Our motor's holding brake squeezes a friction ring between two steel plates. I need the core that carries this ring and takes its torque to the shaft.

The friction ring is 96 mm inside, 118 mm outside and 6 mm thick over both faces, centred on your core. The core must not show at either face. On the shaft sits a hub with an external spline: module 2, 32 teeth, 20 degrees, tooth thickness 3.04 mm at the pitch circle, 68 mm over the tips, 59 mm at the roots. The core must slide along it freely by a few tenths of a millimetre each time the brake opens, for years, without grease and without rusting fast. The brake holds 44 N·m. It turns at up to 3000 rpm when released. Make 10,000 a year.

A flat core with its spline can be blanked in one stroke, so the teeth and the outside are concentric by the tool. It is 2 mm of stainless steel 430, since a rusty spline would stop it floating and it can't be greased beside a friction face.

The core is 113 mm across. The friction ring covers its rim by 2.5 mm outside and by 2 mm on each face. Twelve 4 mm holes on a 102 mm circle let the compound flow through and key itself. At 44 N·m each key carries 72 N, or 2.9 MPa in shear over its two ends, so the bond is not alone.

The spline's gaps are 0.3 mm wider than the hub's teeth, and it clears their tips by 0.3 mm, so it slides freely. That costs about half a degree of play. The load at the pitch circle is 44 / 0.032 = 1375 N. Even if only eight teeth touch, 3.7 mm high and 2 mm thick, the pressure is 23 MPa.

CAD program (build123d, mm):

```python
"""Brake disc."""

import math
from build123d import *

CORE_T = 2
CORE_D, KEY_HOLES, KEY_HOLE_D, KEY_CIRCLE = 113, 12, 4, 102  # the friction ring keys into these holes
MODULE = 2
TEETH = 32
BACKLASH = 0.1


def polar(radius, degrees):
    return radius * math.cos(math.radians(degrees)), radius * math.sin(math.radians(degrees))


def toothed(root, tip, thickness):
    """The involute outline of the brake's spline, 20 degrees, with that tooth thickness on the pitch circle."""
    pitch = MODULE * TEETH / 2
    base = pitch * math.cos(math.radians(20))
    involute = lambda r: math.tan(a := math.acos(min(base / r, 1))) - a
    half = lambda r: math.degrees(thickness / (2 * pitch) + involute(pitch) - involute(r))
    with BuildSketch() as wheel:
        with BuildLine():
            for middle in (k * 360 / TEETH for k in range(TEETH)):
                for side in (-1, 1):
                    ThreePointArc(*[polar(r, middle + side * half(r)) for r in (root, pitch, tip)])
                ThreePointArc(*[polar(tip, middle + side * half(tip)) for side in (-1, 0, 1)])
                ThreePointArc(polar(root, middle + half(root)), polar(root, middle + 180 / TEETH), polar(root, middle + 360 / TEETH - half(root)))
        make_face()
    return wheel.sketch


with BuildPart() as disc:
    with BuildSketch():
        Circle(CORE_D / 2)
        with PolarLocations(KEY_CIRCLE / 2, KEY_HOLES):
            Circle(KEY_HOLE_D / 2, mode=Mode.SUBTRACT)
        add(toothed(MODULE * (TEETH / 2 - 0.85), MODULE * (TEETH / 2 + 1.15), MODULE * math.pi / 2 + 2 * BACKLASH), mode=Mode.SUBTRACT)
    extrude(amount=CORE_T)

result = disc.part
```
